To cock a spring-driven capsule, a stainless M8 bolt is turned from below and pulls down a 6 mm tray through this piece, which serves as the bolt's long nut; two are needed a year. Measured down from the tray's underside, the bolt's tip stands at 124 mm during assembly, at 84 mm when the capsule is open and at 20 mm when it is fully drawn, with a pull of about 2.05 kN by then. The tray has an 11 mm hole on the bolt's axis, and a beacon's flat side stands 10 mm from that axis.

The bolt is stainless and turns under load, so its nut is brass, which does not gall against it and cuts easily.

The length comes from assembly. The bolt's tip then stands 124 mm below the tray, and a 130 mm post lets it catch about 6 mm of thread. Only the lowest 30 mm or so is threaded M8. Above that an 8.5 mm bore lets the bolt run up freely as the tray comes down.

The top is tapped M10, 13 mm deep, for a screw through the tray. That is the weakest section: 14 mm outside and 10 mm inside leave 75 mm², so 2.05 kN gives 27 MPa. The 14 mm bright bar keeps its drawn surface and clears the beacon by 3 mm.

The part in OpenSCAD (millimetres):

```openscad
// Draw post. The draw bolt's nut, hanging from the tray. z = 0 is its lower end; the tray's underside lies on its top, at z = 130.

$fn = 96;

PITCH = 1.5;  // of the M10 thread
DRILL_POINT = 0.3;  // times d
LEAD = 0.5;
DRAW_D = 8;
DRAW_POST_D = 14;
DRAW_POST_H = 130;
DRAW_THREAD = 30;
DRAW_SCREW = 10;
DRAW_SCREW_THREAD = 13;
DRAW_BORE = DRAW_SCREW - PITCH;
DRAW_BORE_H = DRAW_POST_H - DRAW_THREAD;
eps = 0.01;

// A turned bar, chamfered at both ends.
module bar(d, height, edge = LEAD) {
    rotate_extrude()
        polygon([
            [0, 0],
            [d / 2 - edge, 0],
            [d / 2, edge],
            [d / 2, height - edge],
            [d / 2 - edge, height],
            [0, height]
        ]);
}

// A hole down from the current place, with the drill's point.
module drilled(d, depth) {
    rotate_extrude()
        polygon([
            [0, -depth - DRILL_POINT * d],
            [d / 2, -depth],
            [d / 2, eps],
            [0, eps]
        ]);
}

difference() {
    bar(DRAW_POST_D, DRAW_POST_H);
    translate([0, 0, -eps])
        cylinder(d = DRAW_D, h = DRAW_POST_H + 2 * eps);
    translate([0, 0, DRAW_POST_H])
        drilled(DRAW_BORE, DRAW_BORE_H);
    translate([0, 0, DRAW_POST_H - DRAW_SCREW_THREAD])
        cylinder(d = DRAW_SCREW, h = DRAW_SCREW_THREAD + eps);
}
```
